Two upright guides a year are wanted for the outer front corners of leaning disc magazines. The deck below rises outward at 28 degrees. Heights are vertical, from the point where the guide's axis meets the deck's surface.

Discs 20 mm thick lie flat on the deck. The lowest must slide out forward under the guide while the one above is held back. A spinning wheel also passes under the foot, its top 20 mm from the deck, measured square to it. A level bar runs in front of the guide, 10 mm off, with its axis at 131 mm; its M5 screw projects 11.4 mm past the guide's front face. A tie is screwed to the outer side at 71 mm. At 344 mm a plate lies on top, with a 5.5 mm hole on the axis. Discs push forward with up to 20 N.

The guide takes screws on its front, side and top, so I use 20 x 20 mm slotted profile in 6063-T6, 316 mm long on its axis. The top end is tapped M5, 14 mm deep, for the plate.

The foot decides the rest. Measured square to the deck, it must stay above 20 mm, for the disc and the wheel, and below 40 mm, to hold the second disc. I set it at 25 mm, which is 28 mm up the axis, and mitre it at 28 degrees, parallel to the deck, which leaves 5 mm everywhere. A square end at the same height on the axis would come within about 0.2 mm of the wheel at its outer edge.

The guide hangs from the bar, so it must not slide down its slot toward the wheel. A 5.2 mm seat crosses the core 103 mm above the foot, and the bar's screw enters it by 5 mm. Discs pushing at the foot bend the guide with 20 x 103 = 2.1 N m, under 4 MPa.

The part in build123d (millimetres):

```python
"""Outer front guide. z runs up its axis from the mitred foot, which is 28 mm above the deck there; x runs outward, and y fore and aft."""

import math
from functools import cache
from build123d import *

X, Y, Z = Vector(1, 0, 0), Vector(0, 1, 0), Vector(0, 0, 1)
SIDES = (-1, 1)
UP = (Align.CENTER, Align.CENTER, Align.MIN)


def sin(degrees):
    return math.sin(math.radians(degrees))


def cos(degrees):
    return math.cos(math.radians(degrees))


def tan(degrees):
    return math.tan(math.radians(degrees))


CLEAR = {2.9: 3.4, 3: 3.4, 4: 4.5, 5: 5.5, 6: 6.6, 6.35: 6.8}
CORE_SINK = 9
PLATE = 3
DISC_H = 20
P = 20
HALF = P / 2
SLOT, LIP, SLOT_WIDE, SLOT_KNEE, CORE, BORE = 6, 1.2, 13.4, 2.3, 7.2, 4.2
END_TAP = 14
SINK_DEEP = HALF - CORE / 2  # a through bolt's head bears on the core, not on the lips
SEAT_D = 5.2  # a hole across the core takes the tip of a screw, and so fixes the place of a joint along the slot
RAIL_Z = 120
RAIL_LOW, RAIL_TOP = RAIL_Z - HALF, RAIL_Z + HALF
FRAME = 375  # middle to the centre line of the outer rails
INSIDE = FRAME - HALF
CROSS_Y = 180
CHEEK_X = (217, 336)
HANGER_T, END_PLAY = 10, 0.2
HANGER_X = (CHEEK_X[0] - END_PLAY - HANGER_T / 2, CHEEK_X[1] + END_PLAY + HANGER_T / 2)
INNER_POST_X = 220
CORNER_POST_L, STUB_POST_L = 110, 90
DIAGONAL = math.hypot(FRAME - INNER_POST_X, FRAME - CROSS_Y)
DIAGONAL_OVER = 12
PANEL_POST_S, PANEL_POST_L = 30, 210
STACK_X, STACK_Y = 190, 50
GUIDE_X, GUIDE_Y = 72, 80  # the four posts round a stack
LEAN = 28
MIDDLE_DECK_Z = 385
SIDE_DECK = (STACK_X + DISC_H / 2 * sin(LEAN), 533)
MID_Y = STACK_Y - GUIDE_Y - P
TOWER_TOP = 913
MAST_X, MAST_TOP = 85, 925
STRUT_FOOT_X, STRUT_U, STRUT_OVER = 350, 104, 52
CAMERA_BAR_Z = 700
HOOP_X = 151
HOOP_LEGS = 98
ARM_W = -PLATE - HALF
MID_V = MID_Y - STACK_Y
FRONT_V = P + CROSS_Y - STACK_Y
REAR_ARM_U, MID_ARM_U, FRONT_ARM_U = (-146, 100), (-158, 116), (-112, 174)
FRONT_POST_U = 75
DECK_PINS = {MID_V: (54,), FRONT_V: (104,)}
LAUNCH_PINS = {MID_V: (22,), FRONT_V: (130, 162)}
LANE_H = 25
FLY_H = 20


def deck_u(x, w=ARM_W):
    """Where an upright at x meets a side launcher, w above its deck."""
    return (x - SIDE_DECK[0] + w * sin(LEAN)) / cos(LEAN)


def deck_x(u, w=ARM_W):
    return SIDE_DECK[0] + u * cos(LEAN) - w * sin(LEAN)


def deck_z(x, w=ARM_W):
    return SIDE_DECK[1] + (x - SIDE_DECK[0]) * tan(LEAN) + w / cos(LEAN)


POST_X = {"middle": GUIDE_X, "inner": STACK_X - GUIDE_X, "outer": STACK_X + GUIDE_X}
FRONT_POST_X = deck_x(FRONT_POST_U)
REAR_GUIDE_Z = {"middle": RAIL_LOW, "inner": round(deck_z(POST_X["inner"])) - 14, "outer": round(deck_z(POST_X["outer"])) - 14}
FRONT_GUIDE_Z = {"middle": MIDDLE_DECK_Z + LANE_H, "inner": round(deck_z(POST_X["inner"], LANE_H)), "outer": round(deck_z(POST_X["outer"], FLY_H + 5))}
STRUT_RUN = Vector(deck_x(STRUT_U) - STRUT_FOOT_X, 0, deck_z(deck_x(STRUT_U)) - RAIL_Z)
ROD_X = [HOOP_X + side * HOOP_LEGS / 2 for side in SIDES]


def bosses(points, way, d, length, mode=Mode.ADD):
    with Locations(*[Plane(Vector(point), z_dir=way) for point in points]):
        Cylinder(d / 2, length, align=UP, mode=mode)


def holes(points, way, d, depth):
    bosses(points, way, d, depth, Mode.SUBTRACT)


@cache
def profile_section():
    groove = [(SLOT / 2, HALF + 1), (SLOT / 2, HALF - LIP), (SLOT_WIDE / 2, HALF - LIP), (SLOT_WIDE / 2, HALF - SLOT_KNEE),
              (SLOT_WIDE / 2 - HALF + SLOT_KNEE + CORE / 2, CORE / 2)]
    with BuildSketch() as section:
        RectangleRounded(P, P, 1)
        with PolarLocations(0, 4):
            Polygon(*groove[::-1], *[(-x, y) for x, y in groove], align=None, mode=Mode.SUBTRACT)
        Circle(BORE / 2, mode=Mode.SUBTRACT)
    return section.sketch


def cut_list(length, front=(), back=(), side=(), seats=(), side_seats=(), taps=(), mitre=(0, 0)):
    """A length of profile along z: bolt holes counterbored from +x (front), -x (back) or -y (side), seats along x or y (side), tapped ends, mitres about y."""
    return {"length": length, "bolts": [(way, z) for way, row in ((X, front), (-X, back), (-Y, side)) for z in row],
            "seats": [(way, z) for way, row in ((X, seats), (Y, side_seats)) for z in row], "taps": list(taps), "mitre": mitre}


HANGER_BOLTS = [INSIDE + side * x for side in SIDES for x in HANGER_X]
LEVEL_ARM_Z = MIDDLE_DECK_Z + ARM_W
ARM_PINS = {v: (*DECK_PINS[v], *LAUNCH_PINS[v]) for v in (MID_V, FRONT_V)}
RAILS = {
    "End rail": cut_list(2 * FRAME + P),
    "Side rail": cut_list(2 * INSIDE, front=[INSIDE + y for y in (-CROSS_Y, MID_Y, CROSS_Y)]),
    "Rear cross rail": cut_list(2 * INSIDE, front=HANGER_BOLTS, back=[INSIDE + side * MAST_X for side in SIDES], taps=("start", "end")),
    "Front cross rail": cut_list(2 * INSIDE, front=HANGER_BOLTS, back=[INSIDE + x for x in (-FRONT_POST_X, -FRONT_POST_U, FRONT_POST_X)], taps=("start", "end")),
    "Middle rail": cut_list(2 * INSIDE, side_seats=[INSIDE + side * GUIDE_X for side in SIDES], taps=("start", "end")),
    "Corner post": cut_list(CORNER_POST_L, taps=("end",)),
    "Stub post": cut_list(STUB_POST_L),
    "Diagonal bar": cut_list(round(DIAGONAL) + 2 * DIAGONAL_OVER, front=[DIAGONAL_OVER, DIAGONAL_OVER + DIAGONAL], back=[DIAGONAL_OVER + PANEL_POST_S]),
    "Panel post": cut_list(PANEL_POST_L, taps=("start",)),
    "Mast": cut_list(MAST_TOP - RAIL_TOP, front=[z - RAIL_TOP for z in (LEVEL_ARM_Z, deck_z(MAST_X))], taps=("start",)),
    "Tower post": cut_list(TOWER_TOP - RAIL_LOW, front=[HALF], seats=[z - RAIL_LOW for z in (LEVEL_ARM_Z, deck_z(GUIDE_X))], taps=("end",)),
    **{f"{which.title()} rear guide": cut_list(TOWER_TOP - REAR_GUIDE_Z[which], side_seats=[deck_z(POST_X[which]) - REAR_GUIDE_Z[which]], taps=("end",)) for which in ("inner", "outer")},
    **{f"{which.title()} front guide": cut_list(TOWER_TOP - foot, side_seats=[CAMERA_BAR_Z - foot], taps=("end",), mitre=(0 if which == "middle" else LEAN, 0)) for which, foot in FRONT_GUIDE_Z.items()},
    "Side front post": cut_list(round(deck_z(FRONT_POST_X, -PLATE - 1)) - RAIL_TOP, side_seats=[deck_z(FRONT_POST_X) - RAIL_TOP], taps=("start",), mitre=(0, LEAN)),
    "Middle front post": cut_list(MIDDLE_DECK_Z - PLATE - 1 - RAIL_TOP, side_seats=[LEVEL_ARM_Z - RAIL_TOP], taps=("start",)),
    "Strut": cut_list(round(STRUT_RUN.length) + HALF + STRUT_OVER, front=[HALF], seats=[HALF + STRUT_RUN.length]),
    "Rear arm": cut_list(REAR_ARM_U[1] - REAR_ARM_U[0], seats=[deck_u(MAST_X) - REAR_ARM_U[0]]),
    "Middle arm": cut_list(MID_ARM_U[1] - MID_ARM_U[0], front=[u - MID_ARM_U[0] for u in (*map(deck_u, POST_X.values()), STRUT_U)], side_seats=[u - MID_ARM_U[0] for u in ARM_PINS[MID_V]]),
    "Front arm": cut_list(FRONT_ARM_U[1] - FRONT_ARM_U[0], front=[FRONT_POST_U - FRONT_ARM_U[0]], side_seats=[u - FRONT_ARM_U[0] for u in ARM_PINS[FRONT_V]]),
    "Mast bar": cut_list(2 * MAST_X + P, seats=[HALF, HALF + 2 * MAST_X]),
    "Tower bar": cut_list(2 * GUIDE_X + P, front=[HALF, HALF + 2 * GUIDE_X], side_seats=[HALF + GUIDE_X + u for u in ARM_PINS[MID_V]]),
    "Camera bar": cut_list(2 * POST_X["outer"] + P, front=[POST_X["outer"] + HALF + side * x for side in SIDES for x in POST_X.values()],
                           side=[POST_X["outer"] + HALF + x for x in ROD_X]),
}


def profile(length, bolts, seats, taps, mitre):
    with BuildPart() as part:
        extrude(profile_section().moved(Pos(0, 0, -P)), amount=length + 2 * P)
        split(bisect_by=Plane((0, 0, 0), z_dir=(-sin(mitre[0]), 0, cos(mitre[0]))), keep=Keep.TOP)
        split(bisect_by=Plane((0, 0, length), z_dir=(-sin(mitre[1]), 0, cos(mitre[1]))), keep=Keep.BOTTOM)
        for way, z in bolts:
            holes([way * HALF + Z * z], -way, CLEAR[5], P)
            holes([way * HALF + Z * z], -way, CORE_SINK, SINK_DEEP)
        for way, z in seats:
            holes([way * HALF + Z * z], -way, SEAT_D, P)
        if "start" in taps:
            holes([(0, 0, 0)], Z, 5, END_TAP)
        if "end" in taps:
            holes([(0, 0, length)], -Z, 5, END_TAP)
    return part.part


result = profile(**RAILS['Outer front guide'])
```
